An upright wall behind the face of a cleaning robot, between its sensors and its water tanks. Its front is at y −185; x is from the centreline, z from the ground, in mm.

It joins a deck (top z 204.5) to a ring (underside z 488.7) and carries about 60 N of ring, shell and lid, plus 2 kg of units. Skin leaves x ±205 at z 272, ±190 at 382, ±165 at 489; a sensor channel leaves ±165 below z 250.

From behind, 3.9 screws hold the face at (±172, 382), (±188, 272), (±52, 226), (±140, 226), and M3 a camera at (±30, 454.5).

In front: standoffs with 4.2 shanks at x −135 and −21, z 300 and 390; M3 at (24, 345), (140, 345), (±72.5, 226), (±118.5, 226), (±20, 262). Behind: M3 at (60, 427), (60, 465).

Cable holes: 38 at (±162, 308), 12 at (14, 446). 2,000 a year.

The load is small, so the threads and the cable holes decide this plate. I use 3.04 mm S235, laser cut flat and welded to deck and ring. M3 gets six turns in that thickness, so the units in front and the sensor behind screw straight into the plate, and nobody has to reach round with a nut. The standoffs are pressed into drilled 4.2 mm holes.

The outline follows what is around it. It starts 296 mm wide at the deck, inside the sensor channel, and steps out to 394 mm between z 256 and 286 to reach the face's lower screws at x ±188. Then it draws in with the skin to 292 mm at the ring.

Screws that hold the face pass through 4.5 mm holes, which gives the moulded bosses 0.3 mm of room each way. The two 38 mm holes stay well inside the edge, with 7 mm of metal or more beside them.

The model, in CadQuery:

```python
"""Bulkhead."""

import cadquery as cq

SIDES = (-1, 1)
T30 = 3.04
T48 = 4.76
CLEAR = {3: 3.4, 4: 4.5, 5: 5.5, 6: 6.6}  # clearance holes
WALL = 3.5
SHELL_TOP = 497
SLOT_Z = 226
GRILLE_X = 95.5
EYE_WINDOW_Z = 454.5
DECK_Z = 201.5
DECK_TOP = DECK_Z + T30
BULKHEAD_Y = -185
FRAME_Z = SHELL_TOP - WALL - T48  # underside of the top frame
PANEL_BOSSES = [(s * x, BULKHEAD_Y, z) for s in SIDES for x, z in ((172, 382), (188, 272))]
BAND_BOSSES = [(52, SLOT_Z), (140, SLOT_Z)]

X, Y, Z = cq.Vector(1, 0, 0), cq.Vector(0, 1, 0), cq.Vector(0, 0, 1)
ROOF_SCREWS = [(s * 20, 262) for s in SIDES]
CAMERA_PITCH = 60
BULKHEAD_WAYS = [(s * 162, 308) for s in SIDES]
TRUNK_WAY_D = 38
BOARD_AT = (-78, 345)
BOARD_HOLES = (114, 90)
BOARD_SCREWS = [(BOARD_AT[0] + i * BOARD_HOLES[0] / 2, BOARD_AT[1] + j * BOARD_HOLES[1] / 2) for i in SIDES for j in SIDES]
SENSOR_WAY = (14, 446)
SMALL_WAY_D = 12
UNITS = {
    "Computer": (116, [cq.Plane((82, BULKHEAD_Y, 345), -X, -Y)]),
    "Sonar": (46, [cq.Plane((s * GRILLE_X, BULKHEAD_Y, SLOT_Z), X, -Y) for s in SIDES]),
    "Level sensor": (38, [cq.Plane((60, BULKHEAD_Y + T30, SENSOR_WAY[1]), -Z, Y)]),
}


def mirrored(half):
    """An outline from its right half."""
    return half + [(-p[0], *p[1:]) for p in half[::-1]]


def feet(name):
    pitch, planes = UNITS[name]
    return [p.toWorldCoords((s * pitch / 2, 0)) for p in planes for s in SIDES]


def xz(points):
    return [(p.x, p.z) for p in points]


# corners (x, z) or (x, z, radius)
outline = mirrored([(148, DECK_TOP), (148, 254, 4), (197, 256, 6), (197, 286, 4), (188, 290, 4), (188, 328, 8), (181, 340, 8), (181, 394, 8), (160, 436, 20), (146, FRAME_Z)])

plate = (
    cq.Workplane("XZ", origin=(0, BULKHEAD_Y, 0))
    .polyline([p[:2] for p in outline])
    .close()
    .extrude(-T30)
)
for p in outline:
    if len(p) > 2:
        corner = cq.selectors.NearestToPointSelector((p[0], BULKHEAD_Y + T30 / 2, p[1]))
        plate = plate.edges("|Y").edges(corner).fillet(p[2])

for d, spots in (
    (CLEAR[4], [(x, z) for x, _, z in PANEL_BOSSES] + [(s * x, z) for s in SIDES for x, z in BAND_BOSSES]),
    (CLEAR[3], [(s * CAMERA_PITCH / 2, EYE_WINDOW_Z) for s in SIDES]),
    (4.2, BOARD_SCREWS),  # clinch standoffs
    (3, xz(feet("Computer") + feet("Sonar") + feet("Level sensor")) + ROOF_SCREWS),
    (TRUNK_WAY_D, BULKHEAD_WAYS),
    (SMALL_WAY_D, [SENSOR_WAY]),
):
    plate = plate.pushPoints(spots).circle(d / 2).cutThruAll()

result = plate
```
